- One of two upright walls, 52 mm apart, that tie a drone's wings, motor and boards together.
- Datum: station s aft of the nose, height z above ground.
- Wing: joiner tube 6 mm at s183, z44; incidence pin 3 mm at s88, z41.5; M3 screw at s128, z61.5.
- Tabs, 10 mm long, on 1.5 mm cross plates. Upright: s80.8, z35; s178.3, z29. Level: s200 and s226, z50.8; s120 and s200, z35.3.
- Motor bulkhead, 3 mm, foot leaning aft by 8°: tabs at s245.4, z52.5 and s247.4, z38.6.
- Nose: two lugs bear on the walls' front ends at s66.7, z26 to z35.
- Cable grommet for a 16 mm hole: s165, z23. Camera frame: M3 screw at s236.5, z44.5; seat at s224, z12.
- Load: 14 N of lift through the joiner.
- 300 a year.

All the frame's positions meet in this wall, so it is one flat plate, routed from 1.5 mm phenolic laminate in a single set-up. The joiner's 14 N bears on 6 × 1.5 mm, or 1.6 MPa.

Slots for the 1.5 mm tabs are 1.7 mm wide and 11.3 mm long with round ends, so a round cutter makes them and a square tab still enters. The joiner's hole is 6.1 mm. The pin's hole is 3.1 mm high but 3.9 mm long: the joiner already fixes the wing fore and aft, and the pin should only fix its angle.

The top edge stays low except for a tower between s122 and s134, which reaches the wing screw, and the rear end, which rises to hold the bulkhead. The lower edge stands on the camera frame at z12, so landing loads go straight into the wall. Six windows with rounded corners take out weight between the joints.

The part in CadQuery (millimetres):

```python
"""Side wall, drawn lying flat: x is -s (forward is positive), y is the height above ground, and the thickness runs along z from 0."""

import cadquery as cq

PLATE, BULKHEAD_T = 1.5, 3
TAB_PLAY = 0.2
TENON = 10
PLAY, PIN_SLIP = 0.1, 0.8  # round the carbon tubes and pins; and fore and aft in the locating pin's slot
DECK_Z = 50
FRONT_FORMER, MID_FORMER, BULKHEAD = 80, 177.5, 242.5  # stations of their front faces, the bulkhead's along the shaft
FORMER_TENON_Z = 35
BULKHEAD_TENONS = (-8, -22)
DECK_TENONS = (200, 226)
WALL_FOOT = 12
WALL_OUTLINE = [(66.7, 23), (66.7, 46), (80, 53.5), (115, 53.5), (122, 67), (134, 67), (141, 53.5), (235.5, 53.5), (238, 62), (249, 60), (253, 30), (236, 28),
                (230, WALL_FOOT), (130, WALL_FOOT), (86, 21)]
WALL_WINDOWS = [(95, 118, 40, 49), (123, 135, 40, 52), (141, 174, 40, 49), (192, 228, 38.5, 47.5), (100, 150, 21.5, 30.5), (86, 96, 25, 37)]  # stations and heights
STRINGER_Z = 34.5
STRINGER_TENONS = (120, 200)
GROMMET, GROMMET_Z = 165, 23  # where the cables pass the walls
GROMMET_HOLE = 16
WELL_SCREW = 236.5
WELL_SCREW_Z = 44.5
M3_CLEAR, M3_WIDE = 3.2, 3.6  # ISO 273 fine and coarse; the coarse one where a laser or a printer places the other hole
WING_Z = 37.5  # height of the flat underside
JOINER = 183
JOINER_Z = 6.5
JOINER_D = 6
PIN = 88
PIN_Z = 4
PIN_D = 3
EAR = 128
EAR_Z = 61.5
PROP_STATION = 277
THRUST_Z, THRUST_ANGLE = 65, 8  # the shaft dips forward, toward the centre of mass


def on_shaft(station):
    """A frame on the propeller's axis, with z aft and y up."""
    return cq.Location((0, -PROP_STATION, THRUST_Z), (1, 0, 0), 90 - THRUST_ANGLE) * cq.Location((0, 0, station - PROP_STATION))


def mortise(x, y, turn, thickness=PLATE):
    """A round-ended slot that takes a tab."""
    width = thickness + TAB_PLAY
    return cq.Workplane("XY", origin=(x, y, 0)).slot2D(TENON - 0.4 + width, width, turn).extrude(PLATE)


def window(x0, x1, y0, y1, radius=4):
    return (
        cq.Workplane("XY", origin=((x0 + x1) / 2, (y0 + y1) / 2, 0))
        .rect(abs(x1 - x0), abs(y1 - y0))
        .extrude(PLATE)
        .edges("|Z")
        .fillet(radius)
    )


wall = (
    cq.Workplane("XY")
    .polyline([(-station, z) for station, z in WALL_OUTLINE])
    .close()
    .extrude(PLATE)
    .edges("|Z")
    .fillet(3)
)
for front, rear, low, high in WALL_WINDOWS:
    wall = wall.cut(window(-front, -rear, low, high))
for station in (FRONT_FORMER, MID_FORMER):
    wall = wall.cut(mortise(-station - PLATE / 2, FORMER_TENON_Z - 6 * (station == MID_FORMER), 90))
for over in BULKHEAD_TENONS:
    _, y, z = (on_shaft(BULKHEAD + BULKHEAD_T / 2) * cq.Location((0, over, 0))).toTuple()[0]
    wall = wall.cut(mortise(y, z, 90 - THRUST_ANGLE, BULKHEAD_T))
for stations, z in ((DECK_TENONS, DECK_Z), (STRINGER_TENONS, STRINGER_Z)):
    for station in stations:
        wall = wall.cut(mortise(-station, z + PLATE / 2, 0))
for station, z, diameter in ((JOINER, WING_Z + JOINER_Z, JOINER_D + PLAY), (GROMMET, GROMMET_Z, GROMMET_HOLE), (EAR, EAR_Z, M3_CLEAR),
                             (WELL_SCREW, WELL_SCREW_Z, M3_WIDE)):
    wall = wall.cut(cq.Workplane("XY", origin=(-station, z, 0)).circle(diameter / 2).extrude(PLATE))
wall = wall.cut(
    cq.Workplane("XY", origin=(-PIN, WING_Z + PIN_Z, 0))
    .slot2D(PIN_SLIP + PIN_D + PLAY, PIN_D + PLAY)
    .extrude(PLATE)
)

result = wall
```
